- Keeps dust and splashes out of the slow-turning seam of a robot joint.
- Datum: the flat painted face to be sealed, z = 0, and the joint's axis.
- The seal sits between a fixed steel race, 90 mm in diameter, and a plastic ring's seat of 93.2 mm bore. The seat has a stop at z = 3.4 mm.
- The plastic ring ends 0.8 mm from the sealed face, so that opening is all that the seal may use there.
- The sealed face is flat from 92 to 95 mm in diameter.
- The face turns at up to 180°/s, a full turn each way, or stands still on the other side of the joint.
- Friction must stay low, as the robot senses contact from its motor current.
- Grease is present. Temperature 5 to 40 °C.
- 3,200 are needed a year.

Two leaks have to be closed: one along the race, the other across the turning face. One ring does both.

Its body fills the seat between z = 2 and 3.4 mm. A bead on its inside is 89.4 mm in diameter, so it is pressed 0.3 mm into the race all round, like an O-ring. This seals the race and keeps the ring from turning.

From the body, a lip about 1 mm thick leans outward to the face. Drawn free, it reaches 0.25 mm past that face, so it must bend when fitted. As drawn, it can't do so lightly: 1 mm from the face it is already 93.3 mm across, in the plastic ring's 93.2 mm bore, and bending would swing its tip about 0.3 mm further out. It is squeezed against the ring's edge instead, and drags. Before the mould is made, the lip must be thinned to 0.5 mm, all of it taken off the outer side; it then clears the ring and bends lightly. A flat ring squeezed there would drag far more. Leaning outward, the lip is pressed on harder by a splash from outside.

At 180°/s it slides at only about 0.15 m/s, which greased NBR bears well. The section has no deep undercut and comes out of a two-part mould.

The model, in CadQuery:

```python
"""Seam seal 20."""

import cadquery as cq

SEAM_SEAL = (1.6, 2, 3.4, 0.25)  # radial room for its body, where that begins and ends from the sealed face, squeeze of its lip
SEAM_BEAD = 0.3  # the band's rebate presses the seal's bead so far onto the outer race

race = 90


def seam_seal_profile(race):
    """Its body is squeezed between band and outer race like an O-ring, and its greased lip leans outward on the face z = 0."""
    wall, start, end, squeeze = SEAM_SEAL
    outside = race + 2 * wall
    return [(race + 0.4, end), (race - 2 * SEAM_BEAD, (start + end) / 2), (race + 0.4, start - 0.4), (outside - 0.4, -squeeze), (outside + 1, 0.2), (outside - 1, start),
            (outside, start), (outside, end)]


result = (
    cq.Workplane("XZ")
    .polyline([(d / 2, z) for d, z in seam_seal_profile(race)])
    .close()
    .revolve(360, (0, 0), (0, 1))
)
```
